- Metal part of a key for a five-wafer lock; one per lock, 50,000 a year.
- Datum: the shoulder that stops the key; x inward, y up from the centreline; mm.
- Keyway: 2.5×7.15 at its mouth, narrowing to 2.18×6.83. A ward on the right-hand wall at y 0.6, 0.4 high at the mouth and 0.7 at the far end, comes to 0.64 from the centre.
- Front slot: 2.4 wide, from y −6.2 to 4.9, its face 1.85 ahead of the shoulder.
- Wafers: at x 6.3, 8.5, 10.7, 12.9 and 15.1, riding on the lower edge. This code needs cuts 0.75, 1.5, 0.75, 0 and 0 deep. The highest waiting sill is at y −0.65.
- Shutter: a 35° ramp between 0.24 and 1.15 right of centre, to be pushed left.
- Depth available: 21.5.
- Plastic head: 22.8 across, centred at x −15, with a ring slot 4.8×9 at x −21.
- Torque: 0.5 N m.

Brass strip, 2 mm thick, blanks cleanly and mills easily for the code; nickel plating covers it. The blade is 6.7 mm high and passes the keyway's narrow end. Cut and grooved, it sees about 200 MPa in torsion, so the strip must be hard-rolled C260, which yields near 250 MPa in shear; soft strip would twist.

The tip does two jobs. Its lower edge starts at the centreline, above the highest waiting sill, and slopes at 40 degrees to draw the wafers down. Its left side is bevelled 30 degrees to a 0.5 mm edge, which lands on the shutter's ramp.

Each cut has a 1.4 mm flat, so a small error in depth of insertion does not move its wafer. Flanks near 45 degrees let the key slide out. A groove 0.7 mm deep on the right clears the ward.

The neck, 9.4 mm high, passes the front slot and forms the shoulder. In the bow, two 3 mm holes anchor the plastic, and an open end leaves the ring slot free of metal.

The part in FreeCAD (millimetres):

```python
"""Key blade."""

import math
import FreeCAD as App
import Part
from FreeCAD import Vector

BLADE_L, BLADE_H, BLADE_T, NECK_L, NECK_H = 21.2, 6.7, 2, 3.6, 9.4
CODE, CUT_STEP, CUT_FIRST, CUT_PITCH, CUT_FLAT = (1, 2, 1, 0, 0), 0.75, 6.3, 2.2, 1.4
CUT_XS = [CUT_FIRST + i * CUT_PITCH for i in range(len(CODE))]
TIP_RAMP = 40  # degrees; it draws the wafers down
NOSE_T = 0.5
NOSE_BEVEL = 30
WARD_Y, WARD_R, WARD_DEPTH, WARD_FROM = 0.6, 0.75, 0.7, -2.6
BOW_W = 22.8
BOW_X = -NECK_L - BOW_W / 2
BOW_HOLES = [(BOW_X + 2, y) for y in (-5.2, 5.2)]
RING_SLOT_W, RING_SLOT_L, RING_SLOT_X = 4.8, 9, BOW_X - 6


def bitting():
    """(x, y) along the blade's cut edge; the flanks of the cuts stand near 45 degrees."""
    low = -BLADE_H / 2
    flats = [(x + side * CUT_FLAT / 2, low + cut * CUT_STEP) for x, cut in zip(CUT_XS, CODE) for side in (-1, 1) if cut]
    return [(flats[0][0] - CUT_STEP, low), *flats, (flats[-1][0] + CUT_STEP, low)]


def prism(points, reach):
    """Polygon extruded by the vector reach to both sides."""
    face = Part.Face(Part.makePolygon(points + points[:1]))
    face.translate(reach * -1)
    return face.extrude(reach * 2)


def upright_edges(plate):
    return [e for e in plate.Edges if e.BoundBox.ZLength > BLADE_T / 2]


def rounded_plate(length, width, radius, x):
    """Plate of the blade's thickness, centred on (x, 0, 0)."""
    plate = Part.makeBox(length, width, BLADE_T, Vector(x - length / 2, -width / 2, -BLADE_T / 2))
    return plate.makeFillet(radius, upright_edges(plate))


def key_blank():
    top = BLADE_H / 2
    ring_slot = rounded_plate(RING_SLOT_W + 6.4, RING_SLOT_L + 2.4, 3, RING_SLOT_X - 2)

    # bow, with holes that key the head
    bow = Part.makeCylinder(BOW_W / 2 - 1.2, BLADE_T, Vector(BOW_X, 0, -BLADE_T / 2))
    for x, y in BOW_HOLES:
        bow = bow.cut(Part.makeCylinder(1.5, BLADE_T, Vector(x, y, -BLADE_T / 2)))
    bow = bow.cut(ring_slot)
    horn_tips = [e for e in upright_edges(bow) if e.CenterOfMass.x < RING_SLOT_X]
    bow = bow.makeFillet(0.8, horn_tips)

    neck = rounded_plate(NECK_L + 4, NECK_H, 0.6, -(NECK_L + 4) / 2)
    shank = prism(
        [
            Vector(0, -top, 0),
            Vector(BLADE_L - top / math.tan(math.radians(TIP_RAMP)), -top, 0),
            Vector(BLADE_L, 0, 0),
            Vector(BLADE_L, top / 2, 0),
            Vector(BLADE_L - top / 2, top, 0),
            Vector(0, top, 0),
        ],
        Vector(0, 0, BLADE_T / 2),
    )
    return bow.fuse(neck).fuse(shank).removeSplitter()


cuts = prism([Vector(x, y, 0) for x, y in bitting()], Vector(0, 0, BLADE_T))

ward_z = BLADE_T / 2 - WARD_DEPTH + WARD_R
ward_start = Vector(WARD_FROM - WARD_R, WARD_Y, ward_z)
ward_full = Vector(WARD_FROM, WARD_Y, ward_z + WARD_R)
ward_end = Part.Arc(
    ward_start,
    Vector(WARD_FROM - WARD_R * math.sqrt(0.5), WARD_Y, ward_z + WARD_R * math.sqrt(0.5)),
    ward_full,
).toShape()
ward_sides = Part.makePolygon([
    ward_full,
    Vector(2 * BLADE_L, WARD_Y, ward_z + WARD_R),
    Vector(2 * BLADE_L, WARD_Y, ward_z),
    ward_start,
])
groove = Part.Face(Part.Wire([ward_end] + ward_sides.Edges)).revolve(
    Vector(0, WARD_Y, ward_z), Vector(1, 0, 0), 360
)

# bevel on the nose's left side, which is -Z here
nose_z = BLADE_T / 2 - NOSE_T
nose_run = BLADE_T / math.tan(math.radians(NOSE_BEVEL))
nose = prism(
    [
        Vector(BLADE_L - nose_run, 0, nose_z - BLADE_T),
        Vector(BLADE_L + nose_run, 0, nose_z - BLADE_T),
        Vector(BLADE_L + nose_run, 0, nose_z + BLADE_T),
    ],
    Vector(0, BLADE_H, 0),
)

result = key_blank().cut(cuts).cut(groove).cut(nose).removeSplitter()
Part.show(result)
```
